Rear end of a 40 mm servo motor: bearing, encoder room, both cable entries. Millimetres, rearward from the shell joint; outlets at 180°.

- Shell: 40 square, bore 36.03. M3x35 ties: radius 23, 45/225°, heads at 7. M1.6x16: (±10.8, 18), heads at 12.
- M4 heads and key pass at radius 23, 135/315°.
- Floating bearing 15 x 5 from 5.5, then 0.9 for washer and shim.
- Winding, 33.6 across, reaches 4.3.
- Contact block, back at 10: M2 at 22°, 1.6 peg at 90°, radius 13.3.
- Earth lug at 8.1: M3, radius 13.1, 270°.
- Encoder base at 13.5: 12 pilot; M2, radius 11.3, 120/310°; board 31.2 across, notched 6.1 round the lid's screws.
- Lid at 26: M2, radius 16.2, 0/135/225°.
- Cable caps on a flat 20 from the axis: M2 at ±7.7, stations 3.5 and 23.7; gasket sleeves 8.5 x 3.5 at 3.55 and 23.05.

Bearing load 28 N. IP65, 100 °C. 20,000 yearly.

One A380 die casting does the work of a bearing bracket and an encoder can, and saves a joint that would need sealing. Seats, spigot and cable land are machined afterwards.

A bulkhead from 10 to 13 mm parts two cored rooms. The front one is a ring round the bearing's hub; the rear one is round, with three bosses for the lid. Cores have 2.5° of draft, the outside 1°.

The section changes along the length. It is square to 7 mm to seat the tie screws, relieved at all corners to 12 mm, then round with a flat outlet side. The M4 reliefs run right through for the key.

The 36.00 mm spigot centres the housing in the shell. The 15.01 mm seat lets the bearing float, and its end at 11.4 mm backs the shim. The cap screws' holes are blind, so they open no path into the rooms. The earth lug gets a milled bright seat on its own pad.

The model, in CadQuery:

```python
"""Rear housing, z rearward from the shell joint.

HOUSING_AT, REAR_BEARING_AT and the caps' "at" count from the motor's mounting face, 31 ahead of the joint."""

from math import acos, cos, degrees, radians, sin, tan
import cadquery as cq

FRAME, CORNER_R, EDGE_R = 40, 2, 1
BOLT_CIRCLE = 46
RELIEF_R = 3.75  # clears the heads of the mounting screws
MOUNT_ANGLES, TIE_ANGLES = (135, 315), (45, 225)
DRAFT, CORE_DRAFT, CAST_R = 1, 2.5, 0.8
LEAD_IN = 0.3
ROUND_R = BOLT_CIRCLE / 2 - RELIEF_R
M1_6 = (1.6, 0.35, 1.25, 1.7)
M2 = (2, 0.4, 1.6, 2.2)
M3 = (3, 0.5, 2.5, 3.4)
STATOR_SCREWS = [(-10.8, 18), (10.8, 18)]
REAR_BEARING = (6, 15, 5, 8.9, 12.1, 2.5)
REAR_BEARING_AT = 36.5
SEAT_PLAY = 0.01
SPIGOT_PLAY = 0.03
WASHER_GAP = 0.7
SHIM_T = 0.2
FLANGE_T = 7.5
PILOT_D = 30
SHELL_L = 23.5
GLUE_GAP = 0.03
HOUSING_AT = FLANGE_T + SHELL_L
STATOR_D = 36
LEAD_R = 13.3
BLOCK_SCREW_ANGLE = 22
BLOCK_PEG_ANGLE = 90
BLOCK_PEG_DEPTH = 1.8
HOUSING_L, TIE_SEAT, PAD_END, LAND_W = 26, 7, 12, 21
REAR_SPIGOT_H, WINDING_ROOM_D, REAR_HUB_D, REAR_HUB_END = 1.3, 34.2, 18.6, 5
BULKHEAD, ENCODER_FLOOR, BASE_SEAT, BASE_SEAT_D, BASE_PILOT_D, ENCODER_ROOM_D = 10, 13, 13.5, 25, 12, 33.4
COVER_SCREW_R, COVER_ANGLES, COVER_BOSS_R, BOSS_BLEND_R, COVER_TAP_DEPTH, COVER_DRILL_DEPTH = 16.2, (0, 135, 225), 2.4, 1.7, 4.2, 5.2
BASE_SCREW_R, BASE_ANGLES = 11.3, (120, 310)
EARTH_R, EARTH_ANGLE, EARTH_PAD_W, EARTH_PAD_H, EARTH_PAD_DRAFT, EARTH_PAD_BLEND, EARTH_SEAT, EARTH_SEAT_SIZE = 13.1, 270, 6.5, 2.2, 10, 0.5, 8.1, (10, 6)
WINDOW_W, WINDOW_L, WINDOW_DEPTH = 3.5, 8.5, 4.6
CAP_TAP_DEPTH, CAP_DRILL_DEPTH = 3.1, 3.7  # blind, as they lie outside the caps' gaskets
REAR_SEAT_END = REAR_BEARING_AT + REAR_BEARING[2] + WASHER_GAP + SHIM_T - HOUSING_AT
CAP_SCREW_Y = 7.7
CAP_WALL = 1.2
POWER = dict(at=34.5, rear=3)
FEEDBACK = dict(at=54.7, rear=2.3)


def polar(r, angle):
    return r * cos(radians(angle)), r * sin(radians(angle))


def circle_of(r, angles):
    return [polar(r, a) for a in angles]


def lean(height, draft=DRAFT):
    return height * tan(radians(draft))


TIE_HOLES = circle_of(BOLT_CIRCLE / 2, TIE_ANGLES)
COVER_SCREWS, BASE_SCREWS = circle_of(COVER_SCREW_R, COVER_ANGLES), circle_of(BASE_SCREW_R, BASE_ANGLES)
EARTH_SCREW, BLOCK_SCREW, BLOCK_PEG = polar(EARTH_R, EARTH_ANGLE), polar(LEAD_R, BLOCK_SCREW_ANGLE), polar(LEAD_R, BLOCK_PEG_ANGLE)


def turned(profile):
    """The solid that a profile of (radius, z) sweeps about z."""
    return cq.Workplane("XZ").polyline(profile).close().revolve(360, (0, 0, 0), (0, 1, 0))


def outline(corners):
    """The edges of a right-angled polygon of (x, y, corner radius)."""
    points = [cq.Vector(x, y) for x, y, _ in corners]
    arcs = []
    for i, (_, _, radius) in enumerate(corners):
        corner, before, after = points[i], points[i - 1], points[(i + 1) % len(points)]
        arcs.append((corner + (before - corner).normalized() * radius, corner + (after - corner).normalized() * radius))
    path = cq.Workplane("XY").moveTo(arcs[-1][1].x, arcs[-1][1].y)
    for start, end in arcs:
        path = path.lineTo(start.x, start.y).tangentArcPoint((end.x, end.y), relative=False)
    return path.ctx.pendingEdges


def point_length(d):
    """The point of a 140 degree drill."""
    return lean(d / 2, 20)


def tapped(screw, tap_depth, drill_depth):
    """A blind tapped hole from z = 0 downward."""
    major, core = screw[0] / 2, screw[2] / 2
    return turned([(0, 0), (major, 0), (major, -tap_depth), (core, -tap_depth), (core, -drill_depth), (0, -drill_depth - point_length(screw[2]))])


def bores(points, d, start, end):
    """Plain round holes from z = start to end."""
    return cq.Workplane("XY", origin=(0, 0, start)).pushPoints(points).circle(d / 2).extrude(end - start)


def frame_section(relieved, inset=0):
    """The square of the frame, relieved at the corners named."""
    half, wall = FRAME / 2 - inset, polar(BOLT_CIRCLE / 2, 45)[0] - RELIEF_R - inset
    corners = []
    for angle in (45, 135, 225, 315):
        shape = [(half, wall, EDGE_R - inset), (wall, wall, RELIEF_R + inset), (wall, half, EDGE_R - inset)] if angle in relieved else [(half, half, CORNER_R - inset)]
        c, s = polar(1, angle - 45)
        corners += [(x * c - y * s, x * s + y * c, r) for x, y, r in shape]
    return outline(corners)


def round_section(inset=0):
    """The round encoder housing with its outlet pad, which the corner reliefs run into."""
    r, half, edge = ROUND_R - inset, FRAME / 2 - inset, EDGE_R - inset
    x, y = polar(BOLT_CIRCLE / 2, MOUNT_ANGLES[0])
    top, (tx, ty) = y - RELIEF_R - inset, polar(r, MOUNT_ANGLES[0])
    path = (
        cq.Workplane("XY")
        .moveTo(tx, -ty)
        .threePointArc((r, 0), (tx, ty))
        .tangentArcPoint((x, top), relative=False)
        .lineTo(edge - half, top)
        .tangentArcPoint((-half, top - edge), relative=False)
        .lineTo(-half, edge - top)
        .tangentArcPoint((edge - half, -top), relative=False)
        .lineTo(x, -top)
        .tangentArcPoint((tx, -ty), relative=False)
    )
    return path.ctx.pendingEdges


def encoder_section(inset=0):
    """The round of the encoder room, with the cover's bosses blended into its wall."""
    wall, boss = ENCODER_ROOM_D / 2 - inset, COVER_BOSS_R + inset
    # centres of the blends, from the axis and from the boss
    reach, gap = ENCODER_ROOM_D / 2 - BOSS_BLEND_R, COVER_BOSS_R + BOSS_BLEND_R
    spread = degrees(acos((COVER_SCREW_R**2 + reach**2 - gap**2) / (2 * COVER_SCREW_R * reach)))
    path = cq.Workplane("XY").moveTo(*polar(wall, COVER_ANGLES[0] + spread))
    for last, angle in zip(COVER_ANGLES, (*COVER_ANGLES[1:], COVER_ANGLES[0] + 360)):
        x, y = polar(COVER_SCREW_R, angle)
        (x1, y1), (x2, y2) = circle_of(reach, (angle - spread, angle + spread))
        path = (
            path.threePointArc(polar(wall, (last + angle) / 2), polar(wall, angle - spread))
            .tangentArcPoint((x + (x1 - x) * boss / gap, y + (y1 - y) * boss / gap), relative=False)
            .tangentArcPoint((x + (x2 - x) * boss / gap, y + (y2 - y) * boss / gap), relative=False)
            .tangentArcPoint(polar(wall, angle + spread), relative=False)
        )
    return path.ctx.pendingEdges


def drafted_side(low, high):
    """The flat or conical face between two matching edges of a drafted length."""
    if low.geomType() == "CIRCLE":
        centre = low.arcCenter()
        profile = cq.Wire.makePolygon([low.startPoint(), high.startPoint(), high.arcCenter(), centre], close=True)
        sector = cq.Solid.revolve(profile, [], degrees(low.Length() / low.radius()), centre, centre + low.normal())
        return cq.Workplane(obj=sector).faces("%CONE").val()
    return cq.Face.makeFromWires(cq.Wire.makePolygon([low.startPoint(), low.endPoint(), high.endPoint(), high.startPoint()], close=True))


def drafted(section, start, end, draft=DRAFT, widest=0):
    """A length of a casting whose sides lean in from z = widest; section takes the inset."""
    low, high = [[edge.moved(cq.Location((0, 0, z))) for edge in section(lean(abs(z - widest), draft))] for z in (start, end)]
    ends = [cq.Face.makeFromWires(cq.Wire.assembleEdges(edges)) for edges in (low, high)]
    sides = [drafted_side(a, b) for a, b in zip(low, high)]
    return cq.Workplane(obj=cq.Solid.makeSolid(cq.Shell.makeShell(ends + sides)))


def housing_body():
    # land under the caps
    foot, top = LAND_W / 2, LAND_W / 2 - lean(HOUSING_L)
    land = (
        cq.Workplane("YZ", origin=(-FRAME / 2, 0, 0))
        .polyline([(-foot, 0), (foot, 0), (top, HOUSING_L), (-top, HOUSING_L)])
        .close()
        .extrude((FRAME - STATOR_D) / 2)
    )
    return (
        drafted(lambda inset: frame_section(MOUNT_ANGLES, inset), 0, TIE_SEAT)
        .union(drafted(lambda inset: frame_section(MOUNT_ANGLES + TIE_ANGLES, inset), TIE_SEAT, PAD_END))
        .union(drafted(round_section, PAD_END, HOUSING_L))
        .union(land)
    )


def winding_room():
    """The cored ring that takes the rear end turns, the contact block and the cores, with a pad for the earth screw."""
    mouth, hub, wall = -REAR_SPIGOT_H - 1, REAR_HUB_D / 2, WINDING_ROOM_D / 2
    top = EARTH_PAD_W / 2
    foot = top + lean(EARTH_PAD_H, EARTH_PAD_DRAFT)
    start = (hub - lean(REAR_HUB_END - mouth, CORE_DRAFT), mouth)
    profile = (
        cq.Sketch()
        .polygon([start, (wall, mouth), (wall - lean(BULKHEAD - mouth, CORE_DRAFT), BULKHEAD), (hub + lean(BULKHEAD - REAR_HUB_END, CORE_DRAFT), BULKHEAD), start])
        .vertices(">Y")
        .fillet(CAST_R)
    )
    pad = (
        cq.Workplane("XZ")
        .polyline([(-foot, BULKHEAD), (-top, BULKHEAD - EARTH_PAD_H), (top, BULKHEAD - EARTH_PAD_H), (foot, BULKHEAD)])
        .close()
        .extrude(FRAME)
    )
    return (
        cq.Workplane("XZ")
        .placeSketch(profile)
        .revolve(360, (0, 0, 0), (0, 1, 0))
        .cut(pad)
        .edges()
        .filter(lambda edge: (edge.Center() - cq.Vector(*EARTH_SCREW, BULKHEAD)).Length < EARTH_PAD_W)
        .fillet(EARTH_PAD_BLEND)
    )


def encoder_room():
    """The cored room for the encoder, with three bosses for the cover."""
    mouth = HOUSING_L + 1
    return drafted(encoder_section, ENCODER_FLOOR, mouth, CORE_DRAFT, mouth).faces("<Z").edges().fillet(CAST_R)


def window_x(cap):
    return cap["rear"] - CAP_WALL - WINDOW_W / 2


def outlet_face(cap):
    """The plane that a cap stands on."""
    return cq.Plane(origin=(-FRAME / 2, 0, cap["at"] - HOUSING_AT), xDir=(0, 0, 1), normal=(-1, 0, 0))


c, seat, spigot, pilot = LEAD_IN, (REAR_BEARING[1] + SEAT_PLAY) / 2, (STATOR_D + GLUE_GAP - SPIGOT_PLAY) / 2, BASE_PILOT_D / 2
peg_hole = turned([(0, 0), (M1_6[3] / 2, 0), (M1_6[3] / 2, BLOCK_PEG_DEPTH), (0, BLOCK_PEG_DEPTH + point_length(M1_6[3]))])
part = (
    housing_body()
    # spigot for the shell
    .union(turned([(0, 0), (0, -REAR_SPIGOT_H), (spigot - c, -REAR_SPIGOT_H), (spigot, c - REAR_SPIGOT_H), (spigot, 0)]))
    .cut(winding_room())
    .cut(encoder_room())
    # seat of the encoder base
    .union(cq.Workplane("XY", origin=(0, 0, ENCODER_FLOOR)).circle(BASE_SEAT_D / 2).extrude(BASE_SEAT - ENCODER_FLOOR))
    # hub face, bearing seat and the base's pilot
    .cut(turned([(0, -REAR_SPIGOT_H), (PILOT_D / 2, -REAR_SPIGOT_H), (PILOT_D / 2, REAR_HUB_END), (seat + c, REAR_HUB_END), (seat, REAR_HUB_END + c),
                 (seat, REAR_SEAT_END), (pilot, REAR_SEAT_END), (pilot, BASE_SEAT - c), (pilot + c, BASE_SEAT), (0, BASE_SEAT)]))
    .cut(bores(TIE_HOLES, M3[3], -REAR_SPIGOT_H, HOUSING_L))
    .cut(bores(STATOR_SCREWS, M1_6[3], -REAR_SPIGOT_H, HOUSING_L))
    .cut(bores([*BASE_SCREWS, BLOCK_SCREW], M2[0], BULKHEAD - 1, BASE_SEAT))
    .cut(peg_hole.translate((*BLOCK_PEG, BULKHEAD)))
    # bright seat and thread of the earth terminal
    .cut(cq.Workplane("XY", origin=(*EARTH_SCREW, EARTH_SEAT)).slot2D(*EARTH_SEAT_SIZE).extrude(-EARTH_PAD_H))
    .cut(bores([EARTH_SCREW], M3[0], EARTH_SEAT, BASE_SEAT))
)
screw_hole, cap_hole = tapped(M2, COVER_TAP_DEPTH, COVER_DRILL_DEPTH), tapped(M2, CAP_TAP_DEPTH, CAP_DRILL_DEPTH)
for x, y in COVER_SCREWS:
    part = part.cut(screw_hole.translate((x, y, HOUSING_L)))
# cable windows and the caps' screw holes
for cap in (POWER, FEEDBACK):
    face = outlet_face(cap)
    part = part.cut(cq.Workplane(face).center(window_x(cap), 0).slot2D(WINDOW_L, WINDOW_W, 90).extrude(-WINDOW_DEPTH))
    for y in (CAP_SCREW_Y, -CAP_SCREW_Y):
        part = part.cut(cq.Workplane(obj=cap_hole.val().moved(cq.Location(face) * cq.Location((0, y, 0)))))

result = part
```
